In the gear case of a robot vacuum's drive wheel, this piece passes the motion from the third pinion to the gear on the axle. It turns on a fixed steel pin of 2 mm between two bosses 8.1 mm apart; measure heights from the lower one. The driving pinion has 12 teeth of module 0.5, 12 mm away, and reaches up to 2.9 mm. The driven gear has 28 teeth of module 0.8, 16 mm away on the opposite side, between 3.2 and 7.7 mm, and its teeth reach to 4.3 mm from the pin's axis. Both have involute teeth of 20 degrees; the pinion's are shifted out by 0.3 of their module, the gear's in by 0.3 of theirs. The axle takes 0.16 N m at up to 90 rpm, with peaks of 0.35 N m. The case is closed and packed with silicone grease. The yearly need is 120,000.

The two centre distances give 36 fine teeth and 12 coarse ones. At the peak this piece carries 0.35 × 12 / 28 = 0.15 N m.

The fine wheel sees 0.15 N m / 9 mm = 17 N on a face 2.5 mm wide, about 44 MPa with a form factor of 0.3. The coarse pinion sees 31 N, but over 4.5 mm of mesh and with larger teeth, about 29 MPa. Acetal bears both for short peaks, slides well on steel and moulds to size, so wheel and pinion are one moulding and no joint has to carry the torque.

The fine wheel ends at 2.5 mm of the piece's height, which leaves 0.5 mm under the driven gear's overlapping teeth in the middle of the end play, and 0.3 mm with the piece against the upper boss. The whole is 7.7 mm long and has 0.4 mm of end play. Its 2.2 mm bore runs along the full length, so the pin's load of about 48 N spreads to 3 MPa.

The model, in CadQuery:

```python
"""Final cluster gear."""

import math
import cadquery as cq

FINE, COARSE, SHIFT, BACKLASH = 0.5, 0.8, 0.3, 0.12
PINION_T = 12
WHEEL_T = 36
GEAR_W = 2.5
GEAR_BORE = 2.2


def polar(r, angle):
    return r * math.cos(math.radians(angle)), r * math.sin(math.radians(angle))


def teeth(count, module=FINE):
    """An involute outline, 20 degrees; pinions are shifted out and their wheels in."""
    shift = SHIFT if count == PINION_T else -SHIFT
    pitch, pressure = module * count / 2, math.radians(20)
    base, tip, root = pitch * math.cos(pressure), pitch + module * (0.9 + shift), pitch - module * (1.3 - shift)
    thick = module * (math.pi / 2 + 2 * shift * math.tan(pressure)) - BACKLASH / 2

    def involute(r):
        a = math.acos(min(base / r, 1))
        return math.tan(a) - a

    def half(r):
        return math.degrees(thick / 2 / pitch + involute(pitch) - involute(r))

    radii = (base, (base + tip) / 2, tip)
    outline = cq.Workplane("XY")
    for k in range(count):
        a, b = 360 * k / count, 360 * (k + 1) / count
        rise = [polar(r, a - half(r)) for r in radii]
        fall = [polar(r, a + half(r)) for r in radii[::-1]]
        outline = outline.moveTo(*rise[0]) if k == 0 else outline.lineTo(*rise[0])
        outline = (
            outline.threePointArc(rise[1], rise[2])
            .lineTo(*fall[0])
            .threePointArc(fall[1], fall[2])
            .lineTo(*polar(root, a + 0.4 * (b - a)))
            .lineTo(*polar(root, a + 0.6 * (b - a)))
        )
    return outline.close()


FINAL_H = 7.7

result = (
    teeth(WHEEL_T)
    .extrude(GEAR_W)
    .union(teeth(PINION_T, COARSE).extrude(FINAL_H))
    .cut(cq.Workplane("XY").circle(GEAR_BORE / 2).extrude(FINAL_H))
)
```
